A laboratory rack has three side frames. Each needs an upright between its low rail and its top rail, and the rails that carry the pumps end on it. Heights count from the upright's lower end.

- The two frame rails leave 252 mm between them. One M5 screw through each enters the upright on its axis and reaches 11.1 mm in.
- On the -x side, two 20 x 20 rails butt against it at heights 91 and 230. On the +x side, a rail sits at 135 and a gas filter at 196. All have an M5 thread on their axis and are held by M5 x 25 screws from the opposite side.
- Screw heads may not stand out from the upright.
- Stock clip-in keys for 6.2 mm slots are to stop the rails from turning.
- The pumps' weight puts up to 80 N on it.
- One piece must suit all three frames, turned half round where needed: 75 a year.

Keys and axial screws both point to stock 20 x 20 slot profile. It brings the 6.2 mm slots and a 4.2 mm core bore, so the shop only saws it to 252 mm and works the holes in a jig. The core is tapped M5 for 14 mm at both ends, which takes the 11.1 mm of screw.

Four 5.5 mm cross holes lie at 91, 135, 196 and 230 mm. A button head on the slot's lips would stand out from the upright. Each hole therefore has a seat 10 mm across and 6.1 mm deep, down to the solid core. That hides the head and leaves 25 - 13.9 = 11.1 mm of screw for the rail.

The seats at 91 and 230 face +x, those at 135 and 196 face -x. Every frame uses holes from one of these sets or from both, so one drilling pattern is enough. Shared by two screws, 80 N gives about 3 MPa of shear. The aluminium is anodised.

CAD program (CadQuery, mm):

```python
"""Middle post."""

import cadquery as cq

CORE = {5: 4.2}
CLEAR = {5: 5.5}
PROFILE = 20
SLOT_GAP, SLOT_DEPTH, HEAD_SEAT_D = 6.2, 6.1, 10  # M5 heads sink through the lips and bear on the core
FRAME_TOP = 322
POST_TOP = FRAME_TOP - PROFILE
LOW_RAIL_Z = 40
MID_POST_Z = LOW_RAIL_Z + PROFILE / 2
TIE_RAIL_Z = 185
PUMP_RAIL_Z = (141, 280)
FILTER_Z = 246


def profile_outline():
    """Slot 6 profile, 20 wide and 20 deep."""
    half, lip = PROFILE / 2, SLOT_GAP / 2
    slot = [(-lip, 0), (-lip, 1.8), (-5.5, 1.8), (-5.5, 3.4), (-2.8, SLOT_DEPTH), (2.8, SLOT_DEPTH), (5.5, 3.4), (5.5, 1.8), (lip, 1.8), (lip, 0)]
    points = [(0.8 - half, -half), *[(u, v - half) for u, v in slot], (half - 0.8, -half), (half, 0.8 - half)]
    points += [(half - v, u) for u, v in slot] + [(half, half - 0.8)]
    return points + [(-x, -y) for x, y in points]


def profile(length):
    """A length of profile along z, its core bore tapped M5 at both ends."""
    return (
        cq.Workplane("XY")
        .polyline(profile_outline())
        .close()
        .moveTo(0, 0)
        .circle(CORE[5] / 2)
        .extrude(length)
        .faces(">Z")
        .workplane(origin=(0, 0, length))
        .hole(5, 14)
        .faces("<Z")
        .workplane(origin=(0, 0, 0))
        .hole(5, 14)
    )


def across(post, heights, side):
    """Screw holes along x, counterbored down to the core on the side where the heads lie."""
    face = cq.Plane(origin=(side * PROFILE / 2, 0, 0), xDir=(0, side, 0), normal=(side, 0, 0))
    return (
        post.copyWorkplane(cq.Workplane(face))
        .pushPoints([(0, z) for z in heights])
        .cboreHole(CLEAR[5], HEAD_SEAT_D, SLOT_DEPTH)
    )


def make_middle_post():
    post = profile(POST_TOP - MID_POST_Z)
    post = across(post, [z - MID_POST_Z for z in PUMP_RAIL_Z], 1)
    post = across(post, [z - MID_POST_Z for z in (TIE_RAIL_Z, FILTER_Z)], -1)
    return post


result = make_middle_post()
```
